A forearm cuff carries an electronics box on its flat top. On each side of the box, the cuff's shoulder needs a padded piece. It also has to hold the hooks of the cuff's closing tongue when a thin arm brings the tongue up that far.

Requirements, with the centre of the shoulder's bend as datum:
- The cuff's outside has a radius of 22 mm there, from its upright side to its flat top.
- The box's underside lies 24 mm above the datum, and its lower edge 11 mm outward. The pad must not lift the box.
- The cuff is 58 mm wide along the arm.
- The tongue's hooks are 50 mm wide and are pulled off many times a day.
- It is washed with the cuff.
- One design serves both sides: 1,000 a year.

Hooks need a looped face, and the shoulder needs padding, so the piece is padded loop cloth, 4 mm thick. It is cut flat and laid round the bend.

It measures 50 mm along the arm, inside the cuff's 58 mm, and about 30 mm round the shoulder. Its curved part follows the cuff from 66° to 38° off the vertical. Toward the box it runs straight for 4 mm more and stops with its highest corner 23 mm above the datum, 1 mm below the box's underside. Toward the side of the arm it ends in a 14 mm straight flap, whose end stands about 4 mm off the cuff.

A closed row of stitches runs 2.2 mm inside the edge. Where the pad lies on the cuff, it takes the pull of the hooks. The corners are rounded to 3 mm. The piece is symmetrical along the arm, so turning it round makes it fit the other shoulder.

The pad is as wide as the tongue's hooks. If it were 44 mm wide, at least 6 mm of hooks would find no loops, and could catch on a sleeve. It is sewn on in line with the hooks, in the middle of the cuff's width, which leaves 4 mm of cuff at each end.

CAD program (CadQuery, mm):

```python
"""Cuff pad."""

import math
import cadquery as cq

SEAM = 0.04  # between two layers; seams are zigzagged, so that they stretch
STITCH_W = 0.7
STITCH_IN = 2.2
HEM_DEEP = 0.25  # depth of the row of stitches
CUFF_T = 3
CUFF_R = 19
PAD_W = 50  # as wide as the tongue's hooks
PAD_T = 4
PAD_FROM = 38
PAD_TO = 66
PAD_FLARE = 14
PAD_CORNER = 3


def arc_end(r, angle, on):
    """A point on the tangent of an arc about the origin; angles count from straight down, toward +X."""
    a = math.radians(angle)
    return on * math.cos(a) + r * math.sin(a), on * math.sin(a) - r * math.cos(a)


def strap_section(r, start, end, lead, tail, t):
    """A strap seen on edge, in the XZ plane."""
    outer, inner, middle = r + t / 2, r - t / 2, (start + end) / 2
    return (
        cq.Workplane("XZ")
        .moveTo(*arc_end(outer, start, -lead))
        .lineTo(*arc_end(outer, start, 0))
        .threePointArc(arc_end(outer, middle, 0), arc_end(outer, end, 0))
        .lineTo(*arc_end(outer, end, tail))
        .lineTo(*arc_end(inner, end, tail))
        .lineTo(*arc_end(inner, end, 0))
        .threePointArc(arc_end(inner, middle, 0), arc_end(inner, start, 0))
        .lineTo(*arc_end(inner, start, -lead))
        .close()
    )


def make_strap(r, start, end, lead, tail, t, width):
    return strap_section(r, start, end, lead, tail, t).extrude(width / 2, both=True)


def box_stitch(r, start, end, lead, tail, width):
    """A closed row of stitches on the outside of a strap's bend."""
    row = make_strap(r, start, end, lead, tail, 2 * HEM_DEEP, width)
    return row.cut(make_strap(r, start, end, lead - STITCH_W, tail - STITCH_W, 1, width - 2 * STITCH_W))


# Round the cuff's shoulder, about the centre of its bend.
pad_r = CUFF_R + CUFF_T + PAD_T / 2 + SEAM
start, end = 180 - PAD_TO, 180 - PAD_FROM
tips = [arc_end(pad_r, start, -PAD_FLARE), arc_end(pad_r, end, PAD_T)]

pad = (
    make_strap(pad_r, start, end, PAD_FLARE, PAD_T, PAD_T, PAD_W)
    .edges()
    .filter(
        lambda e: abs(e.Length() - PAD_T) < 0.01
        and any(math.dist((e.Center().x, e.Center().z), p) < 0.01 for p in tips)
    )
    .fillet(PAD_CORNER)
)

result = pad.cut(
    box_stitch(pad_r + PAD_T / 2, start, end, PAD_FLARE - STITCH_IN, PAD_T - STITCH_IN, PAD_W - 2 * STITCH_IN)
)
```
